Twelve capped sample tubes, 10.8 mm across and 38 mm long under a 13 mm rim, must be spun at 13,400 rpm with their tips at a radius of at least 55 mm, each pulling outward with 220 N. The rotor sits on a drive cone of 40° included angle, 20 mm across at its lower end, which is our zero height, and a 28 mm nut presses on it at +12 mm; beneath, a motor fills the middle out to a radius of 37 mm and up to -1.5 mm, the bowl's floor is at -16.5 mm and its wall at a radius of 66.6 mm, both to be cleared by 4 mm, and a cover needs a centring taper of 20° to the axis, 88 mm across at +24.8 mm. It is autoclaved at 121 °C, and 20,000 are needed a year.

At 45° the tubes fit a rotor 125 mm across and 39.3 mm high, with tips at a radius of about 59 mm. The rim runs at 88 m/s, and a plain aluminium ring would carry 2,810 x 88² = 22 MPa. The bores leave only 1.5 mm of wall outside, 1.0 mm beneath and 0.9 mm at the drill's point, so the metal must be free of pores: 7075, forged and hardened to T6.

Stock is left all round and turned off. The cone seat is cut in one chucking with the outside, so that they run true. Twelve flat facets are milled in the dish, square to the bores, for the tubes' rims to hang on. The 11 mm bores are then index-drilled, 37 mm deep, with a lead-in to 12 mm.

The underside is hollow over the motor, with 1.5 mm between them. A lip round the top carries the cover's taper. Anodising protects the surface, and balancing comes last. The thin walls still need a burst test.

CAD program (CadQuery, mm):

```python
"""Rotor. It turns about z; the brief's zero height, the cone's lower end, is at z = 65 (SEAT_Z)."""

from math import cos, radians, sin, tan
import cadquery as cq

CONE_D = 20
CONE_TAPER = 2 * tan(radians(20))
PLACES, BORE_D, BORE_DEPTH, BORE_ANGLE, BORE_R, BORE_Z, LEAD_IN = 12, 11, 37, 45, 31, 84, 12
ROTOR_Z, ROTOR_R, SEAT_Z, FLOOR_Z = 52.7, 62.5, 65, 77
LIP_Z, LIP_R, LIP_H, LIP_SLOPE = 92, 44, 2.2, tan(radians(20))  # the lip's taper centres the rotor lid
ROTOR_UNDER = [(53.1, ROTOR_Z), (40.8, SEAT_Z), (CONE_D / 2, SEAT_Z), (CONE_D / 2 - (FLOOR_Z - SEAT_Z) * CONE_TAPER / 2, FLOOR_Z)]
ROTOR_DISH = [(38.7, LIP_Z), (25, FLOOR_Z + 1.3), (25, FLOOR_Z)]
CAP_Z = LIP_Z - LIP_H
ROTOR_SIDE = [(LIP_R - LIP_H * LIP_SLOPE, LIP_Z), (LIP_R, CAP_Z), (LIP_R, CAP_Z - 1.5), (41, 83.9), (ROTOR_R, 62.4), (ROTOR_R, 57.2), (58, ROTOR_Z)]


def turned(points):
    """A half section of (radius, z) points, revolved about z."""
    return cq.Workplane("XZ").polyline(points).close().revolve(360, (0, 0, 0), (0, 1, 0))


# a twist drill's room with a conical lead-in; z points out of the mouth
bore = (
    turned([
        (0, -BORE_DEPTH - 0.3 * BORE_D),
        (BORE_D / 2, -BORE_DEPTH),
        (BORE_D / 2, (BORE_D - LEAD_IN) / 2),
        (LEAD_IN / 2 + 1, 1),
        (0, 1),
    ])
    .rotate((0, 0, 0), (0, 1, 0), -BORE_ANGLE)
    .translate((BORE_R, 0, BORE_Z))
)

# the dish has a flat for the mouth of each bore
half = radians(180 / PLACES)
flats = (
    cq.Workplane(cq.Plane((0, 0, LIP_Z), (cos(half), sin(half), 0), (0, 0, -1)))
    .polygon(PLACES, 2 * (BORE_R + LIP_Z - BORE_Z) / cos(half))
    .extrude(LIP_Z - FLOOR_Z, taper=BORE_ANGLE)
)

rotor = turned([*ROTOR_UNDER, *ROTOR_DISH[::-1], *ROTOR_SIDE]).cut(flats)
for k in range(PLACES):
    rotor = rotor.cut(bore.rotate((0, 0, 0), (0, 0, 1), 360 * k / PLACES))

result = rotor
```
